Three coils of a 208Y/120 V transformer meet at one common conductor, low down in front of them. It also carries a rail that steadies the line terminals.

Positions are from its middle, left and right:
- 0 and ±200: aluminium coil leads, 40 mm wide, arrive underneath from behind and overlap it by 18 mm; they are welded on.
- ±255 to ±285: the neutral's outgoing terminal, 40 mm wide, is welded underneath.
- ±310: insulating supports, 30 mm wide, with two M6 bolts each, 20 mm apart front to back.
- ±150: insulating spacers for the rail stand on top, 30 x 40 mm, again with two M6 bolts, 20 mm apart.

A single loaded phase puts 312 A into it. It lies in the inlet air, at about 40 °C. The yearly quantity is 2,000, and the maker wants no special tooling.

Everything this conductor meets lies flat against its top or underside, so a straight bar is enough. It is stock aluminium 6101, sawn to 650 mm and drilled. The alloy matches the leads and welds to them.

The section is 40 x 6 mm. Even if all 312 A went one way, the full bar would carry 1.3 A/mm². Across a pair of bolt holes, (40 - 13.2) × 6 = 161 mm² remains, or 1.9 A/mm²; in inlet air that is acceptable.

The length covers both supports out to their far edges, 325 mm from the middle. Eight holes of 6.6 mm lie in pairs at ±150 and ±310, 20 mm apart, clear of every weld.

All current enters and leaves through welds, and the bolts only hold insulating parts. The bar therefore needs no tin.

The model, in CadQuery:

```python
"""Neutral bar. The star point; the three start leads lap under it, and the rail's spacers stand on it."""

import cadquery as cq

CLEAR = {6: 6.6, 8: 9, 10: 11, 12: 13.5}  # ISO 273, medium
LEG_PITCH = 200
BAR_W = 40
BAR_T = 6
SUPPORT_X = 310
SUPPORT_BOLTS = 20
NEUTRAL_SUPPORT_W = 30
RAIL_SPACER_X = 3 * LEG_PITCH / 4  # its bolts are live with the neutral, and stand midway between two of the line terminals that the rail steadies
NEUTRAL_L = 2 * SUPPORT_X + NEUTRAL_SUPPORT_W

bar = cq.Workplane("XY").box(NEUTRAL_L, BAR_W, BAR_T, centered=(True, True, False))
for x in (SUPPORT_X, RAIL_SPACER_X):
    bar = (
        bar.faces(">Z")
        .workplane(origin=(0, 0, BAR_T))
        .rarray(2 * x, SUPPORT_BOLTS, 2, 2)
        .hole(CLEAR[6])
    )

result = bar
```
